We need the piece that joins a 60 mm servo to the bearing block of an indexing gearbox, 1,200 a year. Datum: the motor face, z = 0, and the input axis.

The motor has a 50 × 3 mm pilot and four M4 screws on a 70 mm circle, at 45° to its sides. The bearing block's joint face is at z 22. A 45.98 mm pilot reaches 3.5 mm down from it, and the block has M4 threads at (±25, ±17.5) for M4 × 20 screws, which should enter by 8 mm.

A clamp ring, 40 mm across, spins inside from z 6 to 18 at 2,000 rpm. Its screw lies at z 12, on a line 14 mm off the axis and square to it. Seen from the side that its head faces, with the motor down, it is left of the axis. The head stands 0.6 mm out past the ring's rim. A fitter must reach it with a 4 mm key from either of two opposite sides, and close the openings against dirt afterwards. Motor torque peaks at 8 N m.

The adapter is a 60 mm square block, 22 mm high, milled from 6061-T6 plate and anodised. It adds little mass, and its bores have to be machined whatever the blank.

One side has a 50.03 mm bore, 4 mm deep, for the motor's pilot. The rest is bored 46 mm. That one bore centres the adapter on the block and leaves 3 mm round the spinning clamp ring, and 2.4 mm at the head of its screw.

The screws to the block are sunk 10 mm from the motor side, so the motor can seat flat over them. The motor's own threads are 12 mm deep.

For the key there are two M8 holes at z 12, each 14 mm off the axis, half a turn apart. Whichever side the machine leaves free can be used. The wall there is almost 12 mm thick, enough for 11 mm of thread and a short set screw as plug.

The part in build123d (millimetres):

```python
"""Motor adapter. Origin on the input axis, in the motor face."""

import math
from build123d import *

EDGE = 0.3  # broken outer edges
LEAD_IN = 0.5  # chamfer at seats and spigots
MOUTH = 0.2  # chamfer at the mouth of a hole
DRILL_POINT = 140
PITCH = {2: 0.4, 2.5: 0.45, 3: 0.5, 4: 0.7, 5: 0.8, 8: 1.25}
CLEARANCE = {2: 2.2, 3: 3.4, 4: 4.5, 5: 5.5}
BLOCK = 60
BLOCK_R = 2.5
PILOT_D = 46
CASE_M = 4
CASE_CBORE_D = 7.5
ADAPTER_H = 22
MOTOR_PILOT_D, MOTOR_PILOT_H = 50.03, 4
MOTOR_PCD, MOTOR_M, MOTOR_DEPTHS = 70, 4, (12, 14)
MOTOR_HOLE_ANGLES = range(45, 360, 90)
ADAPTER_CBORE_H = 10
ADAPTER_SCREWS = [(25, 17.5), (-25, 17.5), (-25, -17.5), (25, -17.5)]
ACCESS_M, ACCESS_X, ACCESS_H, ACCESS_DEPTHS = 8, 14, 12, (11, 19)
ACCESS_MOUTH = 0.4


def polar(radius, angle):
    return radius * math.cos(math.radians(angle)), radius * math.sin(math.radians(angle))


def turned(profile):
    """A solid of revolution about Z from (radius, height) corners; a third number rounds the corner."""
    with BuildPart() as part:
        with BuildSketch(Plane.XZ) as section:
            Polygon(*[corner[:2] for corner in profile], align=None)
            for r, z, radius in (corner for corner in profile if len(corner) == 3):
                fillet(section.vertices().sort_by_distance((r, z, 0))[0], radius)
        revolve(section.sketch, Axis.Z)
    return part.part


def drill_tip(d):
    return d / 2 / math.tan(math.radians(DRILL_POINT / 2))


def tap_drill(m):
    return round(m - PITCH[m] + 0.001, 1) if m > 2.5 else m - PITCH[m]


def tapped(m, depths, mouth=MOUTH):
    """The room of a blind thread below z = 0: countersink, thread, core hole and drill point."""
    (thread, drill), core = depths, tap_drill(m)
    return turned([(0, 0), (m / 2 + mouth, 0), (m / 2, -mouth), (m / 2, -thread), (core / 2, -thread), (core / 2, -drill), (0, -drill - drill_tip(core))])


def counterbored(m, cbore_d, cbore_h, depth):
    """The room of a sunk cap screw below z = 0."""
    return turned([(0, 0), (cbore_d / 2, 0), (cbore_d / 2, -cbore_h), (CLEARANCE[m] / 2, -cbore_h), (CLEARANCE[m] / 2, -depth), (0, -depth)])


def from_below(points, z=0):
    return [Pos(x, y, z) * Rot(180, 0, 0) for x, y in points]


def radial(angle, radius, z):
    """A place on a cylinder, its z axis pointing outward."""
    return Rot(0, 0, angle) * Pos(radius, 0, z) * Rot(0, 90, 0)


def block_outline():
    with BuildSketch() as outline:
        RectangleRounded(BLOCK, BLOCK, BLOCK_R)
    return outline.sketch


def slab(outline, height, lower_edge=True):
    """An outline raised from z = 0, with its edges broken."""
    with BuildPart() as part:
        extrude(outline, height)
        levels = part.edges().group_by(Axis.Z)
        chamfer(levels[-1] + levels[0] if lower_edge else levels[-1], EDGE)
    return part.part


def access_places(sunk=0):
    """The two key holes of the adapter, half a turn apart."""
    return [Rot(0, 0, turn) * Pos(-ACCESS_X, 0, 0) * radial(-90, BLOCK / 2 - sunk, ACCESS_H) for turn in (0, 180)]


motor, pilot = MOTOR_PILOT_D / 2, PILOT_D / 2
with BuildPart() as part:
    add(slab(block_outline(), ADAPTER_H))
    # Motor pilot, and the room of the locking ring, which also centres the block
    add(turned([
        (0, 0), (motor + LEAD_IN, 0), (motor, LEAD_IN), (motor, MOTOR_PILOT_H), (pilot, MOTOR_PILOT_H),
        (pilot, ADAPTER_H - LEAD_IN), (pilot + LEAD_IN, ADAPTER_H), (0, ADAPTER_H),
    ]), mode=Mode.SUBTRACT)
    for places, hole in (
        (from_below([polar(MOTOR_PCD / 2, a) for a in MOTOR_HOLE_ANGLES]), tapped(MOTOR_M, MOTOR_DEPTHS)),
        (from_below(ADAPTER_SCREWS), counterbored(CASE_M, CASE_CBORE_D, ADAPTER_CBORE_H, ADAPTER_H)),
        (access_places(), tapped(ACCESS_M, ACCESS_DEPTHS, ACCESS_MOUTH)),
    ):
        with Locations(*places):
            add(hole, mode=Mode.SUBTRACT)

result = part.part
```
